The hollow upper arm of a classroom robot is open on its left side, where the cable harness runs, and needs a cover that a technician can take off; 600 a year. Taking the shoulder axis as datum, the arm's flat rim is 49 mm in half width at the axis and tapers to a 44 mm radius round the elbow, 250 mm up, while a round hub of 63 mm radius stands 3 mm proud of it about the datum. There are M3 threads at 41 mm either side of the centre line, 71 mm up, and at 8.3 mm to one side, 289 mm up; the arm swings past a fixed wall 5 mm above the rim, and students will knock it.

Five millimetres between rim and wall must hold the cover, its screw heads and some air. That calls for a flat plate, so I cut it by laser from 5052 sheet, tumble the edges and paint it. No tool is needed.

The sheet is 2.28 mm thick. With button heads of 1.65 mm on top, 1.07 mm stays free to the wall. A 3 mm sheet would leave only 0.35 mm, too little for a painted casting that swings past.

The outline follows the arm's taper about 0.8 mm inside its edge, so the plate never overhangs and catches a sleeve. At the bottom it is cut to a 63.5 mm radius, which clears the hub by 0.5 mm, and the two sharp corners there are rounded to 1.5 mm. Three 3.4 mm holes match the threads, two beside the hub and one over the elbow.

The part in FreeCAD (millimetres):

```python
"""Arm cover."""

import math
import FreeCAD as App
import Part
from FreeCAD import Vector


def polar(r, angle, about=(0, 0)):
    return about[0] + r * math.cos(math.radians(angle)), about[1] + r * math.sin(math.radians(angle))


def grid(us, vs):
    return [(u, v) for u in us for v in vs]


UPPER_ARM = 250
SHEET_13 = 2.28
HUB_R = 63
ARM_ROOT = 50
ELBOW_R = 45
ROOT_SCREWS, FORK_SCREWS = grid((-41, 41), [71]), grid((-40.5, 40.5), [226])  # the right cover has the second pair in place of a screw at its top
COVER_SCREWS = {1: [*ROOT_SCREWS, polar(40, 102, (0, UPPER_ARM))], -1: ROOT_SCREWS + FORK_SCREWS}


def oval(r0, v0, r1, v1):
    """Two circles on the sketch's upright axis and the tangents between them."""
    lean = math.degrees(math.asin((r0 - r1) / (v1 - v0)))
    (a, b), (c, d) = polar(r0, lean, (0, v0)), polar(r1, lean, (0, v1))
    edges = [
        Part.Arc(Vector(-a, b, 0), Vector(0, v0 - r0, 0), Vector(a, b, 0)).toShape(),
        Part.LineSegment(Vector(a, b, 0), Vector(c, d, 0)).toShape(),
        Part.Arc(Vector(c, d, 0), Vector(0, v1 + r1, 0), Vector(-c, d, 0)).toShape(),
        Part.LineSegment(Vector(-c, d, 0), Vector(-a, b, 0)).toShape(),
    ]
    return Part.Face(Part.Wire(edges))


def arm_outline(inset=0):
    return oval(ARM_ROOT - inset, 0, ELBOW_R - inset, UPPER_ARM)


side = 1

cover = arm_outline(1.8).extrude(Vector(0, 0, SHEET_13))
cover = cover.cut(Part.makeCylinder(HUB_R + 0.5, SHEET_13 + 2, Vector(0, 0, -1)))

# the two upright edges where the hub cutout meets the sides
corners = [
    e for e in cover.Edges
    if abs(e.CenterOfMass.z - SHEET_13 / 2) < 1e-4 and e.CenterOfMass.y < HUB_R
]
cover = cover.makeFillet(1.5, corners)

for x, y in COVER_SCREWS[side]:
    cover = cover.cut(Part.makeCylinder(3.4 / 2, SHEET_13 + 2, Vector(x, y, -1)))

result = cover
Part.show(result)
```
